Link from pelvis to left hip drive in a powered orthosis; 20 a year. Origin on the hip axis, at the wearer-side face; X rear, Y up, Z outward.

- Drive housing: face at Z 24, fourteen M4 on 108 at ±15, 50, 70, 106, 127, 152 and 165° from straight down, 4 mm dowel at 0°. A 100 bearing race, shimmed to stand 2.02 to 2.05 mm out of it, is to be clamped.
- Thigh link: head 84 across with its sensor ring, neck 45 wide, reaching Z 15.5. This part stops it 120° forward and 15° back.
- Sensor above the head, 13 wide, Y 42 to 57, Z 13.5 to 20, held by two M2 at (±4.2, 53); 4 mm wire way at 180° on 108.
- Pelvic bar: end 16 by 50 upright at (124, 110), entering from the wearer's side; two M8, 34 apart.
- Pad bracket: M5 at (45, 110) and (83, 110). Cable clip: M4 at (97, 110).
- 1.2 kN weight, 250 N m sideways tilt, 92 N m drive torque; 840 N m once on a stop.

Ring, arm and stops are one piece, milled from 7075 plate on two sides, so no joint lies between the bearing and the pelvic bar. The ring is 24 thick at its root. Elsewhere it is cut back to an 8 mm floor, which the thigh link passes with 0.5 to spare.

Two steps, 3.3 high, are left standing as stops. At 840 N m they bear 370 MPa, which rules out 6061.

Outside the ring everything is 16 thick. A riser 45 wide turns into an arm 40 high. The tilt bends the riser with 250,000 / (45 × 16² / 6) = 130 MPa and twists the arm with about 100 MPa.

The arm ends in a boss 64 high. The bar's end sits in a pocket 8 deep with 0.2 play, so it cannot turn on its screws, and relieved corners let its square edges in. In the root, the inner pair of ring screws passes through 20 mm of metal, so that it stretches and shares the load with the outer pair.

The model, in build123d:

```python
"""Left hip arm."""

import math
from typing import NamedTuple
from build123d import *

THIGH = 430
HIP_FLEXION = 120
HIP_EXTENSION = 15
PITCH = {2: 0.4, 3: 0.5, 4: 0.7, 5: 0.8, 6: 1, 8: 1.25, 10: 1.5, 16: 1.5}
CLEAR = {2: 2.4, 3: 3.4, 4: 4.5, 5: 5.5, 6: 6.6, 8: 8.4}
SINK = {d: 2.24 * d for d in (3, 4, 5)}  # ISO 10642 heads
LEAD_IN = 0.5
DOWEL_FREE = 4.2  # a pilot centres and the screws carry the torque, so a dowel only clocks the piece that goes over it
UP = (Align.CENTER, Align.CENTER, Align.MIN)


class Holes(NamedTuple):
    """Like holes square to a plane, from their mouth at start to end. kind: drill, flat, ream or tap."""

    at: list
    d: float
    start: float
    end: float
    kind: str = "drill"
    blind: bool = False
    sink: float = 0
    plane: Plane = Plane.XY

    @property
    def pilot(self):
        """The drill's diameter, and how far it goes on under a blind thread or reamed seat."""
        if self.kind == "tap":
            return round(self.d - PITCH[self.d] + 0.01, 1), 3 * PITCH[self.d]
        if self.kind == "ream":
            return round(self.d - 0.2, 1) if self.d < 13 else round(self.d) - 0.25, 1
        return self.d, 0


def around(radius, angles):
    """Points on a circle; 0 is straight down, 90 toward +X."""
    return [(radius * math.sin(math.radians(a)), -radius * math.cos(math.radians(a))) for a in angles]


def grid(xs, ys):
    return [(x, y) for x in xs for y in ys]


def both(*sizes):
    return [side * size for size in sizes for side in (-1, 1)]


BEARING_D = 70  # bore
BEARING_OD = 100  # outer diameter
RING_Z = 16
BEARING_Z = 22
HOUSING_Z = 24
BLEND = 4
BEARING_BORE_R = BEARING_D / 2
BEARING_R = BEARING_OD / 2
HOUSING_R = 58
RING_IN_R, RING_R, RING_SCREW_R = 44.5, 60, 54
ROOT_SCREWS = {152: (17, 16), 165: (4, 30)}  # each pair's angle, seat and length; the inner pair is long, so that it stretches and shares its load
RING_ANGLES = both(15, 106, 127)
STOP_ANGLES, STOP_END, STOP_Z = (50, 70), 82, RING_Z - 3.3  # the screws through the extension stop, its far end, and its top
RING_DOWEL = around(RING_SCREW_R, [0])
LEAD_WAY, LEAD_WAY_D = around(RING_SCREW_R, [180]), 4
READER_SEAT = 20
READER_W = 13
READER_SCREWS = grid(both(4.2), [53])
LINK_W = 45
BAR_T = 16
NECK_END = 64
ARM_ROOT_R = 5
ARM_UP, ARM_H, ARM_END, ARM_END_H, SLIDE_X = 110, 40, 144, 64, 124
SLIDE_HEAD = 50
SLIDE_SUNK = 8
SLIDE_SCREWS = both(17)
CORNER_RELIEF = 3.2
SLIDE_PLAY = 0.2  # of the slide's head in its pocket
CARRIER_SCREWS = grid([45, 83], [ARM_UP])
CARRIER_SEAT = 14.5
CLIP_X = 97
C = LEAD_IN
ROOT_COUNTERBORES = [Holes(around(RING_SCREW_R, both(angle)), 8, 0, seat, "flat", True) for angle, (seat, _) in ROOT_SCREWS.items()]
RING_HOLES = [
    *ROOT_COUNTERBORES,
    *[Holes(bores.at, CLEAR[4], bores.end, HOUSING_Z) for bores in ROOT_COUNTERBORES],
    Holes(RING_DOWEL, DOWEL_FREE, HOUSING_Z, HOUSING_Z - 4, "flat", True),
    Holes(LEAD_WAY, LEAD_WAY_D, HOUSING_Z, READER_SEAT),
    Holes(READER_SCREWS, 2, HOUSING_Z, READER_SEAT, "tap")]


def ring_screws(stop):
    """The sunk screws of a fixed ring with its extension stop on that side: those in the ring's floor, and those in the stop."""
    return around(RING_SCREW_R, sorted(RING_ANGLES + [-stop * a for a in STOP_ANGLES])), around(RING_SCREW_R, [stop * a for a in STOP_ANGLES])


def ring_holes(stop):
    return [Holes(at, CLEAR[4], z, HOUSING_Z, sink=SINK[4]) for at, z in zip(ring_screws(stop), (RING_Z, STOP_Z))] + RING_HOLES


def hip_arm_holes(rear):
    return ring_holes(rear) + [Holes([(rear * SLIDE_X, ARM_UP + y) for y in SLIDE_SCREWS], CLEAR[8], BAR_T, SLIDE_SUNK),
                               Holes([(rear * x, y) for x, y in CARRIER_SCREWS], 10, BAR_T, CARRIER_SEAT, "flat", True),
                               Holes([(rear * x, y) for x, y in CARRIER_SCREWS], CLEAR[5], CARRIER_SEAT, 0),
                               Holes([(rear * CLIP_X, ARM_UP)], 4, BAR_T, 6.5, "tap", True)]


def outline(*corners):
    """A face through corners (x, y) or (x, y, radius)."""
    with BuildSketch(mode=Mode.PRIVATE) as sketch:
        points = [c[:2] for c in corners]
        clockwise = sum((b[0] - a[0]) * (b[1] + a[1]) for a, b in zip(points, points[1:] + points[:1])) > 0
        Polygon(*(points[::-1] if clockwise else points), align=None)
        for x, y, radius in (c for c in corners if len(c) == 3 and c[2]):
            fillet(sketch.vertices().sort_by_distance((x, y, 0))[0], radius)
    return sketch.sketch


def span(x0, x1, y0, y1, radius=0):
    return outline((x0, y0, radius), (x1, y0, radius), (x1, y1, radius), (x0, y1, radius))


def annulus(outer, inner=0, at=((0, 0),)):
    with BuildSketch(mode=Mode.PRIVATE) as sketch:
        with Locations(*at):
            Circle(outer)
            if inner:
                Circle(inner, mode=Mode.SUBTRACT)
    return sketch.sketch


def pad(sketch, start, end, plane=Plane.XY, mode=Mode.ADD):
    """Extrudes a sketch between two heights over a plane."""
    extrude(plane.offset(start) * sketch, amount=end - start, dir=plane.z_dir, mode=mode)


def pocket(sketch, start, end, plane=Plane.XY):
    pad(sketch, start, end, plane, Mode.SUBTRACT)


def turned(*corners, mode=Mode.ADD):
    """Revolves a section of (radius, z) about Z."""
    revolve(Plane.XZ * outline(*corners), Axis.Z, mode=mode)


def drill(table):
    for holes in table:
        way = math.copysign(1, holes.end - holes.start)
        pocket(annulus(holes.d / 2, at=holes.at), holes.start, holes.end, holes.plane)
        core, further = holes.pilot
        if holes.blind and further:
            pocket(annulus(core / 2, at=holes.at), holes.end, holes.end + way * further, holes.plane)
        if holes.sink:
            with Locations(*[holes.plane.location * Location((x, y, holes.start), (90 - 90 * way, 0, 0)) for x, y in holes.at]):
                Cone(holes.sink / 2, holes.d / 2, (holes.sink - holes.d) / 2, align=UP, mode=Mode.SUBTRACT)


def swept_neck(angle):
    """The room that the moving link takes at that angle, and all that lies beyond its edge."""
    beyond = -math.copysign(4 * RING_R, angle)
    return Rot(0, 0, angle) * span(math.copysign(LINK_W / 2, angle), beyond, -2 * RING_R, 2 * RING_R)


def fixed_ring(flexion, extension, limb, root_radius):
    """The ring that clamps the bearing's outer race to the housing. Its thick root carries the limb.
    A low step beside the root ends flexion, where link and limb still stand apart in an open V. Another, on the side of extension's sign,
    ends extension. Both are too low to trap a finger. A drive that runs on at full speed, 840 N m at most, presses their faces with 370 MPa."""
    with BuildSketch(mode=Mode.PRIVATE) as whole:
        Circle(RING_R)
        add(limb)
        fillet([v for v in whole.vertices() if abs(math.hypot(v.X, v.Y) - RING_R) < 0.01 and v.Y > 1], root_radius)
        Circle(RING_IN_R, mode=Mode.SUBTRACT)
    with BuildSketch(mode=Mode.PRIVATE) as swept:
        add([swept_neck(flexion), swept_neck(-flexion)])
        Circle(RING_R + 1, mode=Mode.INTERSECT)
    with BuildSketch(mode=Mode.PRIVATE) as stop:
        add(annulus(RING_R, RING_IN_R))
        add(outline((0, 0), *around(2 * RING_R, [0, math.copysign(STOP_END, extension)])), mode=Mode.INTERSECT)
        add(swept_neck(extension), mode=Mode.SUBTRACT)
    pad(whole.sketch, 0, HOUSING_Z)
    turned((RING_R, HOUSING_Z), (RING_R, BAR_T, BLEND), (THIGH, BAR_T), (THIGH, HOUSING_Z), mode=Mode.SUBTRACT)
    pocket(swept.sketch, 0, RING_Z)
    pad(stop.sketch, STOP_Z, RING_Z)
    for side in (-1, 1):
        pocket(span(side * LINK_W / 2, side * RING_R, 0, NECK_END), 0, STOP_Z)
    turned((0, BEARING_Z), (BEARING_R, BEARING_Z), (BEARING_R, HOUSING_Z - C), (BEARING_R + C, HOUSING_Z), (0, HOUSING_Z), mode=Mode.SUBTRACT)
    pocket(span(-READER_W / 2 - 0.5, READER_W / 2 + 0.5, BEARING_BORE_R, HOUSING_R - 0.5, 3.2), 0, READER_SEAT)


def centred(size, radius):
    return span(-size[0] / 2, size[0] / 2, -size[1] / 2, size[1] / 2, radius)


def slide_pocket(rear):
    """Its corners are relieved for the slide's square head."""
    size = BAR_T + SLIDE_PLAY, SLIDE_HEAD + SLIDE_PLAY
    return Pos(rear * SLIDE_X, ARM_UP) * (centred(size, 0) + annulus(CORNER_RELIEF, at=grid(both(size[0] / 2 - 2), both(size[1] / 2 - 2))))


rear = 1

half, (low, high), (bottom, top) = LINK_W / 2, *[[ARM_UP + y for y in both(height / 2)] for height in (ARM_H, ARM_END_H)]
flare, boss = SLIDE_X - 30, SLIDE_X - 16
corners = [(-half, 0, 0), (half, 0, 0), (half, low, 16), (flare, low, 12), (boss, bottom, 8), (ARM_END, bottom, 8),
           (ARM_END, top, 8), (boss, top, 8), (flare, high, 12), (-half, high, 40)]
with BuildPart() as arm:
    fixed_ring(HIP_FLEXION, rear * HIP_EXTENSION, outline(*[(rear * x, y, r) for x, y, r in corners]), ARM_ROOT_R)
    pocket(slide_pocket(rear), 0, SLIDE_SUNK)
    drill(hip_arm_holes(rear))

result = arm.part
```
